- Seals the lid of a small electronics box at the front of a field robot against rain and splashed mud.
- The lid is flat over the seal and is screwed down hard on the box's rim. The seal lies in a groove in that rim, 2 mm deep, 4 mm wide and open toward the box's inside.
- Groove, outer edge: 137 × 109 mm. Inner edge: 129 × 101 mm.
- At each corner the groove steps inward round a screw post, so the screws stay outside the seal.
- Box and lid are painted nylon prints, so their faces are slightly uneven.
- The lid is opened now and then, and the seal should be used again.
- 20 a year.

The printed faces are uneven, so the seal must give way easily and spring back. Closed-cell foam does both and soaks up no water. I take a 3 mm sheet: in the 2 mm groove the lid squeezes it by a third, and the lid's seat on the rim stops it from going further.

The ring is cut in one piece, with the groove's corner steps, so there is no joint to leak. It is 3.8 wide. The inner edge follows the groove's, and the outer one has 0.2 mm of play so that it drops in without stretching. A laser cuts it straight from the drawing, which suits 20 a year better than a punch.

CAD program (CadQuery, mm):

```python
"""Low gasket."""

import cadquery as cq

LOW_BOX = (140, 112, 64)
BOX_WALL = 3
GASKET_T, REBATE, BOX_LEDGE = 3, (1.5, 2), 2.5  # foam in a rebate (width in the wall, depth) that a ledge widens
BOX_POST_IN = 7


def box_room(size, t, inset=0):
    post = 2 * (BOX_POST_IN + 4.5 + inset)
    posts = (
        cq.Workplane("XY")
        .rarray(size[0], size[1], 2, 2)
        .rect(post, post)
        .extrude(t)
        .edges("|Z")
        .fillet(4 + inset)
    )
    return (
        cq.Workplane("XY")
        .rect(size[0] - 2 * (BOX_WALL + inset), size[1] - 2 * (BOX_WALL + inset))
        .extrude(t)
        .cut(posts)
    )


size = LOW_BOX

result = box_room(size, GASKET_T, 0.2 - REBATE[0]).cut(box_room(size, GASKET_T, BOX_LEDGE))
```
